- Catches the water from a cooling coil, up to about 2.3 l/h, inside an electronics cabinet. A leak would reach live parts.
- Datum: middle of the line where a shelf meets the wall behind it; x across, distances forward from the wall, heights from the shelf.
- It lies on a 2 mm pad. A front cover stands 80.2 forward, the case's sides at x ±222.7.
- The coil spans x -191 to 159. Its lowest edge, from which it drips, is 56.5 forward and 22.7 high; air blows forward through it.
- The coil's end plates, at x -192 and 160, hang to 6.6 above the shelf and reach from 2 to 76.2 forward.
- A 4 mm foam seal under the coil keeps air from passing there. It reaches back over the spouts and touches the tray's rear wall 24.6 above the shelf.
- Two copper spouts, 10 outside, are brazed in 15 forward, at x -90 and -30. One is flush with the floor; the other, an overflow, stands 12 above it.
- Always damp.

A folded tray has four corner seams that can leak, so I draw this one from a single blank of 0.6 mm galvanised steel. The draw wants round shapes: 14 mm corners and a 5 mm radius round the floor.

The tray is 434 x 78 mm. Drops carried forward by the air have about 20 mm from the coil's lowest edge to the front wall, and the end plates have just over 1 mm of play there, so they also locate the tray. It is 26 mm high, which puts the rim above the coil's lowest edge. If the drain blocks, water reaches the overflow at 12 mm and still has 13 mm to the rim.

Two holes of 10.1 mm leave 0.05 mm for braze all round the spouts. Powder coat goes on after brazing, so it also covers the places where the heat has spoiled the zinc.

The model, in FreeCAD:

```python
"""Drip tray.

Its origin is the middle of its underside, 39 forward of the brief's datum and 2 above it; y points back, to the wall.
The places of wall, shelf and drains below are in the whole product's coordinates, where the datum is at y -19, z 108.
"""

import FreeCAD as App
import Part
from FreeCAD import Vector

T_DRAWN = 0.6
KNEE_Y = -19
SHELF_Z = 108
BRAZE_GAP = 0.1
TRAY, TRAY_CORNER, TRAY_R, TRAY_PAD_T = (434, 78, 26), 14, 5, 2  # it reaches 20 past the edge from which the fins drip
TRAY_Y = KNEE_Y - TRAY[1] / 2
DRAIN_X, DRAIN_Y = (-90, -30), -34  # drain and overflow open under the tray's seal, which turns a jet from below back into the tray
SPOUT = 10
DRIP_TRAY = Vector(0, TRAY_Y, SHELF_Z + TRAY_PAD_T)
DRAINS = [Vector(x, DRAIN_Y, SHELF_Z) for x in DRAIN_X]


def rounded_block(length, width, height, corner, r):
    """A block on z = 0, centred in x and y, with round corners and a round bottom edge."""
    block = Part.makeBox(length, width, height, Vector(-length / 2, -width / 2, 0))
    uprights = [e for e in block.Edges if abs(e.CenterOfMass.z - height / 2) < 0.01]
    block = block.makeFillet(corner, uprights)
    return block.makeFillet(r, [e for e in block.Edges if abs(e.CenterOfMass.z) < 0.01])


def pierce(shape, origin, places, d, reach=4):
    """Holes at places of the product, in the piece whose origin is given."""
    for place in places:
        shape = shape.cut(Part.makeCylinder(d / 2, 2 * reach, place - origin - Vector(0, 0, reach)))
    return shape


tray = rounded_block(*TRAY, TRAY_CORNER, TRAY_R)
inside = rounded_block(TRAY[0] - 2 * T_DRAWN, TRAY[1] - 2 * T_DRAWN, TRAY[2], TRAY_CORNER - T_DRAWN, TRAY_R - T_DRAWN)
tray = tray.cut(inside.translated(Vector(0, 0, T_DRAWN)))
tray = pierce(tray, DRIP_TRAY, DRAINS, SPOUT + BRAZE_GAP)

result = tray
Part.show(result)
```
